Eighty a year, two a machine: a joint face on the rear leg of a storage tower, where a cross tie between the two legs is bolted on at site.

The leg is a closed box tube with 8 mm walls, and nobody can reach inside it. Its inner face is 200 wide, and flat over the middle 168, between corners rounded to 16. Datum is that face, the leg's centre line and the floor. The tie ends in a plate 200 wide and 15 thick, from 30 to 690 above the floor. It has four 17.5 holes for M16 x 35 bolts, 72 either side of the centre line, at heights of 290 and 470. The bolts come from the tie's side. The tie's length can be adapted, with up to 40 between leg and plate.

Allow 12 kN along the tie, 2% of the loaded tower's weight. The site is indoors and dusty.

Nuts can't go inside a closed leg, and the tube's own wall is too thin for a good M16 thread. So the leg gets a welded pad that carries the threads.

It is a flat bar of 200 x 25 in S235, sawn to 660, so that it backs the tie's plate over its whole face. Four M16 holes are drilled and tapped through it at the plate's pattern, 144 x 180.

The thickness follows from the bolts. After 15 of plate, 20 of an M16 x 35 is left, which is 1.25 diameters of thread. The 25 pad takes all of it and keeps the tip 5 clear of the leg's wall.

The 12 kN puts 3 kN on each bolt, little for an M16. The pad is welded on and painted with the leg. Its long edges lie over the leg's rounded corners, so their welds run in the grooves there.

CAD program (build123d, mm):

```python
"""Tie pad."""

from collections import namedtuple
from build123d import *

OUT = Vector(1, 0, 0)
IN = -OUT
SAME = Rot(0, 0, 0)


def mid(middle, size):
    return middle - size / 2, middle + size / 2


def past(start, size):
    return start, start + size


def spots(*coordinates):
    """Every point that the given X, Y and Z values make."""
    xs, ys, zs = (c if isinstance(c, (list, tuple)) else [c] for c in coordinates)
    return [Vector(x, y, z) for x in xs for y in ys for z in zs]


class Block:
    """The limits of a piece along X, Y and Z. The piece is built about their middle."""

    twin = SAME  # the turn that makes it fit the left side

    def __init__(self, *limits, wall=0):
        self.xs, self.ys, self.zs = limits = [tuple(sorted(pair)) for pair in limits]
        (self.inner, self.outer), (self.front, self.rear), (self.bottom, self.top) = limits
        self.x, self.y, self.z = middle = [sum(pair) / 2 for pair in limits]
        self.at, self.size, self.wall = Vector(middle), Vector([high - low for low, high in limits]), wall


Screws = namedtuple("Screws", "kind d length way spots")  # way: the side that the heads are on
Holes = namedtuple("Holes", "way spots d depth sunk", defaults=(None, 0))
BOLT = "Bolt"
PITCH = {4: 0.7, 6: 1, 8: 1.25, 10: 1.5, 12: 1.75, 14: 2, 16: 2, 18: 1, 20: 2.5}
SIDE, JOINTS, JOINT_FLANGE, FLANGE, PAD, FOOT_ZS = 1870, (695, 2240), 20, 15, 25, (0, 20)
JOINT_PLATE = Block(mid(SIDE, 160), past(JOINTS[0], JOINT_FLANGE), (1050, 1890))
UPPER_CHORD = Block(JOINT_PLATE.xs, (JOINT_PLATE.rear, JOINTS[1] - JOINT_FLANGE), past(JOINT_PLATE.top, -160), wall=8)
LOWER_CHORD = Block(JOINT_PLATE.xs, UPPER_CHORD.ys, (1120, 1320), wall=8)
REAR_LOWER_CHORD = Block(JOINT_PLATE.xs, (JOINTS[1] + JOINT_FLANGE, 3220), LOWER_CHORD.zs, wall=8)
REAR_LEG = Block(JOINT_PLATE.xs, past(REAR_LOWER_CHORD.rear, 200), (FOOT_ZS[1], 1386), wall=8)  # top: the middle of its mitre
TIE_PAD = Block(past(UPPER_CHORD.inner, -PAD), REAR_LEG.ys, (30, 690))
TIE_PLATE = Block(past(TIE_PAD.inner, -FLANGE), TIE_PAD.ys, TIE_PAD.zs)
TIE_BOLTS = Screws(BOLT, 16, 35, IN, spots(TIE_PLATE.inner, mid(REAR_LEG.y, 144), (290, 470)))


def tapped(screws, depth=None):
    return Holes(screws.way, screws.spots, screws.d, depth)


def drill(block, *patterns):
    """Within a piece: those holes of each pattern that meet it. Under a blind thread the core hole goes two pitches deeper."""
    for way, points, d, depth, sunk in patterns:
        mouths = []
        for point in (p - block.at for p in points):
            across = point - way * point.dot(way)
            if all(abs(offset) < size / 2 for offset, size in zip(across, block.size)):
                mouths.append(Plane(point if sunk else across + way * abs(block.size.dot(way)) / 2, z_dir=way))
        with Locations(*mouths):
            if sunk:
                CounterSinkHole(d / 2, sunk / 2, counter_sink_angle=90)
            else:
                Hole(d / 2, depth)
            if depth and d in PITCH:
                Hole((d - PITCH[d]) / 2, depth + 2 * PITCH[d])


def bar(block, *patterns):
    with BuildPart() as piece:
        Box(*block.size)
        drill(block, *patterns)
    return piece.part


result = bar(TIE_PAD, tapped(TIE_BOLTS))
```
